Cables up to 6 mm across run through the middle of a small robot joint's motor shaft, and this part keeps them off it: the shaft turns at 5,960 rpm, the part with the output at 59 rpm at most. With z measured forward from the rear cover's outer face, the shaft and its hub leave an 8.2 mm bore from z = 11.5 to 53 mm; the output cap holds the front end in a socket of 7.5 mm from z = 53.4 to 55.4, and a plain polymer bush of 7.06 mm bore guides the rear end from z = 0.3 to 2. That bush is pressed in from the front and must not creep forward; 1,500 sets are built a year, for indoor use.

Between a 6 mm bundle and an 8.2 mm bore there is 1.1 mm a side for wall and air together. An outside of 7.47 mm gives 0.735 mm of wall and leaves 0.365 mm to the shaft.

A long thin wall is slow to bore from bar, so the part is drawn 6061-T6 tube, skimmed outside against a tailstock and anodised. It is 55.4 mm long, from the cover's face to the bottom of the cap's socket, where it is bonded with 0.03 mm of play.

The rear 2.3 mm is turned down to 6.9 mm. That leaves 0.16 mm of play in the bush, so the bush guides the end without forcing it, though cap and cover are never quite in line. The shoulder stands 0.3 mm in front of the bush and is wider than its bore, so the bush can't creep out. Small chamfers at the rear mouth protect the cables.

The model, in FreeCAD:

```python
"""Cable tube. Turns with the output and keeps the user's cables off the motor shaft."""

import FreeCAD as App
import Part
from FreeCAD import Vector

BORE_D = 6
BOSS_H, COVER_L, HOUSING_L, BRIM_T, RING_L, PILOT_L, CAP_T = 1.5, 21, 16, 1.5, 11.5, 7, 3
Z_COVER = BOSS_H
Z_HOUSING = Z_COVER + COVER_L
Z_BRIM = Z_HOUSING + HOUSING_L
Z_RING = Z_BRIM + BRIM_T
Z_FACE = Z_RING + RING_L + PILOT_L
Z_CAP = Z_FACE - CAP_T
EDGE = 0.2
SLIP = 0.03
SPIGOT_L = 3.6
SHAFT_SEAL_W = 3
Z_SHAFT_SEAL = Z_CAP - SPIGOT_L
TUBE_D, TUBE_IN, Z_TUBE = 7.5, 2, Z_COVER  # bonded into the cap, just in front of the motor shaft's lip seal
TUBE_L = Z_SHAFT_SEAL + SHAFT_SEAL_W + TUBE_IN - Z_TUBE
TUBE_JOURNAL_D, TUBE_JOURNAL_L = 6.9, 2.3  # its shoulder keeps the bush in the cover


def rims(piece, *corners):
    """A piece's edges that run round its axis at (diameter, z)."""
    round_edges = [e for e in piece.Edges if isinstance(e.Curve, Part.Circle)]
    return [e for e in round_edges for d, z in corners if abs(2 * e.Curve.Radius - d) < 1e-4 and abs(e.Curve.Center.z - z) < 1e-4]


journal, outside = TUBE_JOURNAL_D, TUBE_D - SLIP
tube = Part.makeCylinder(journal / 2, TUBE_JOURNAL_L)
tube = tube.fuse(Part.makeCylinder(outside / 2, TUBE_L - TUBE_JOURNAL_L, Vector(0, 0, TUBE_JOURNAL_L)))
tube = tube.cut(Part.makeCylinder(BORE_D / 2, TUBE_L + 2, Vector(0, 0, -1))).removeSplitter()
tube = tube.makeChamfer(EDGE, rims(tube, (journal, 0), (outside, TUBE_L)))
tube = tube.makeChamfer(EDGE / 2, rims(tube, (BORE_D, 0)))

result = tube
Part.show(result)
```
